High on the back of an outdoor lounge chair, this rail keeps seven separate slats in line and lets a push of up to 560 N on the centre one spread to the others; 400 are wanted a year. From the middle of the centre slat's rear face, the rear faces touch a 1,019 mm radius, each slat turned 4.3 degrees and fanned 1.9 degrees from its neighbour, 87 mm wide and 19 mm thick at this height. It is seen from behind, nothing else touches it, and it may reach no further than the outer slats' edges, 322 mm to each side.

Since this rail shows, it is a slim bow: 28 high, 33 deep in the middle and 18.5 at its blunt ends. It is 610 long and stops 17 mm inside the slats' edges.

If the outer slats alone held it, 560 N at the middle over 0.56 m would give 78 N m, or 15 MPa in the full teak section. With the plug hole taken right through, it would be 23.

The front is cut in flats, one to a slat, so that the glue joints close on flat boards. One 30 mm screw in each slat, square to the rear arc, enters 15 mm. At the outer slats the rail is still 22 deep, which leaves room for the screw's head and a plug.

It is routed from both faces, with the grain along the chord and 2 mm radii on its rear edges.

CAD program (OpenSCAD, mm):

```openscad
/*
Upper rail.

x runs across the chair, y forward and z up the back, from the rail's mid-height.
The middle of the centre slat's rear face is at y = -45.
Heights run up the slats from where they begin to fan out, 537 mm below the rail's middle.
*/

$fn = 96;
RAIL_FN = 720; // for the long arc of the rear edge
EASE_FN = 48;
eps = 1;

EASE = 2;
BACK_FACE = -26;
HOLLOW_R = 1000;
BACK_T = 19;
BACK_SLAT_W = 70;
BACK_TAPER = 0.9; // the taper of each edge, in degrees
PAIRS = 3; // slats each side of the centre one
BACK_TURN = 4.3; // degrees from slat to slat round the hollow
BACK_FAN = 1.9; // degrees from slat to slat across the fan
RAIL_H = 28;
height = 537;
half = 305;
rear = -78; // depth of the rear edge in the middle
end = -20; // depth of the rear edge at the ends
FLAT_OVERRUN = 2; // a slat's flat on a rail runs on into the next gap
SCREW_HEAD_D = 8;
HEAD_HOLE = 8.1;
SCREW_HOLE = 4.5;
SCREW_L = 30;
BACK_BITE = 15;
PLUG_D = 9.5; // cut from face grain, tapped home in glue, and sanded level
PLUG_L = 5;

SINK_RIM = (HEAD_HOLE - SCREW_HEAD_D) / 2; // from a screw's head up to where its countersink begins

// the arc of the rear edge
radius = (pow(half, 2) + pow(end - rear, 2)) / (2 * (end - rear));
centre = [0, rear + radius];
sweep = 50; // degrees, a little more than the rail spans

function back_slat_half(height) = BACK_SLAT_W / 2 + height * tan(BACK_TAPER);

// The point of the rail's outline that lies behind slat k, so far out from the slat's middle.
function on_rail(k, across) =
    let (
        turn = k * BACK_TURN,
        out = height * tan(k * BACK_FAN) + across
    )
    [
        out * cos(turn) + (HOLLOW_R + BACK_T) * sin(turn),
        BACK_FACE + HOLLOW_R + out * sin(turn) - (HOLLOW_R + BACK_T) * cos(turn)
    ];

// The rail's front, with a flat for each slat, and straight sides that run out past the rear edge.
module front_outline() {
    flats = [
        for (k = [0:PAIRS], way = [-1, 1])
            on_rail(k, FLAT_OVERRUN + way * back_slat_half(height))
    ];
    n = len(flats) - 1;
    run = flats[n] - flats[n - 1];
    tip = flats[n] + run * ((half - flats[n][0]) / run[0]);
    front = concat([for (i = [1:n - 1]) flats[i]], [tip]);

    polygon(concat(
        [for (i = [n - 1:-1:0]) [-front[i][0], front[i][1]]],
        front,
        [[half, rear - eps], [-half, rear - eps]]
    ));
}

// A curved band with the rail's rear edge, eased above and below.
module rear_band() {
    translate(centre)
        rotate(270 - sweep / 2)
            rotate_extrude(angle = sweep, $fn = RAIL_FN)
                hull() {
                    translate([radius - (end - rear), -RAIL_H / 2])
                        square([1, RAIL_H]);
                    for (side = [-1, 1])
                        translate([radius - EASE, side * (RAIL_H / 2 - EASE)])
                            circle(r = EASE, $fn = EASE_FN);
                }
}

// The countersunk and plugged hole for the screw into slat k, square to the rail's rear edge.
module screw_hole(k) {
    joint = on_rail(k, 0);
    way = joint - centre;
    // distances from the joint, out towards the rear edge
    sink = SCREW_L - BACK_BITE + SINK_RIM;
    surface = radius - norm(way);

    translate(joint)
        rotate(atan2(way[1], way[0]))
            rotate([0, 90, 0])
                rotate_extrude()
                    polygon([
                        [0, -BACK_BITE],
                        [SCREW_HOLE / 2, -BACK_BITE],
                        [SCREW_HOLE / 2, sink - (HEAD_HOLE - SCREW_HOLE) / 2],
                        [HEAD_HOLE / 2, sink],
                        [HEAD_HOLE / 2, surface - PLUG_L],
                        [PLUG_D / 2, surface - PLUG_L],
                        [PLUG_D / 2, surface + eps],
                        [0, surface + eps]
                    ]);
}

module upper_rail() {
    difference() {
        intersection() {
            rear_band();
            linear_extrude(height = RAIL_H + 2 * eps, center = true)
                front_outline();
        }
        for (k = [-PAIRS:PAIRS])
            screw_hole(k);
    }
}

upper_rail();
```
